As a satellite's solar paddle unfolds, a thin steel lanyard lets it twist by degrees. One end of the lanyard needs a fixed anchor on the hinge bracket.
- Bracket: an aluminium cheek 6 mm thick with a 3 mm hole. Other parts sit close behind the cheek, so nothing may stick out there.
- Lanyard: 1 mm thick. It must be held 11.1 mm out from the cheek's outer face and may not slip along.
- Pull: up to 45 N, nearly square to the anchor, in a direction that changes as the paddle rises.
- It can't work loose in launch vibration.
- Four per satellite makes eight a year.

A pull whose direction changes suits a round post with a groove all the way round. The groove is 2 mm wide and 1.5 mm deep, centred at 11.1 mm, so the 1 mm lanyard sinks in fully. A 2 mm head stands beyond it.

The post is 6 mm bar in 303 stainless, which turns well. One end is turned down to a 3.03 mm shank that is pressed into the 3 mm hole, so there is no thread to work loose. The shoulder sits on the cheek and sets the groove's distance. The shank is 5.5 mm long and ends 0.5 mm inside the far face.

The weak place is the shank's root: 45 N x 11.1 mm over a 3.03 mm section gives about 183 MPa, still under the 240 MPa or so at which the steel yields.

CAD program (build123d, mm):

```python
"""Lanyard post."""

from build123d import *

ARM_Y = -26
ARM_W = 24
BRACKET_W = 70
CHEEK_T = 6
BRACKET_Y = ARM_Y - ARM_W / 2 - 1.1 - CHEEK_T
LANYARD_Y = 36
LANYARD_POST_D = 6
LANYARD_SHANK_D = 3


def profile(points, plane=Plane.XZ):
    """A closed outline; a third number rounds that corner."""
    with BuildSketch(plane) as outline:
        Polygon(*[p[:2] for p in points], align=None)
        for x, y, radius in (p for p in points if len(p) == 3):
            fillet(outline.vertices().sort_by_distance((x, y, 0))[0], radius)
    return outline.sketch


def turned(points):
    with BuildPart() as piece:
        revolve(profile(points), Axis.Z)
    return piece.part


r, shank, neck = LANYARD_POST_D / 2, LANYARD_SHANK_D / 2 + 0.015, LANYARD_Y - BRACKET_Y - BRACKET_W

result = turned([(0, 0.5 - CHEEK_T), (shank - 0.3, 0.5 - CHEEK_T), (shank, 0.8 - CHEEK_T), (shank, 0), (r, 0), (r, neck - 1), (r - 1.5, neck - 1), (r - 1.5, neck + 1), (r, neck + 1), (r, neck + 3), (0, neck + 3)])
```
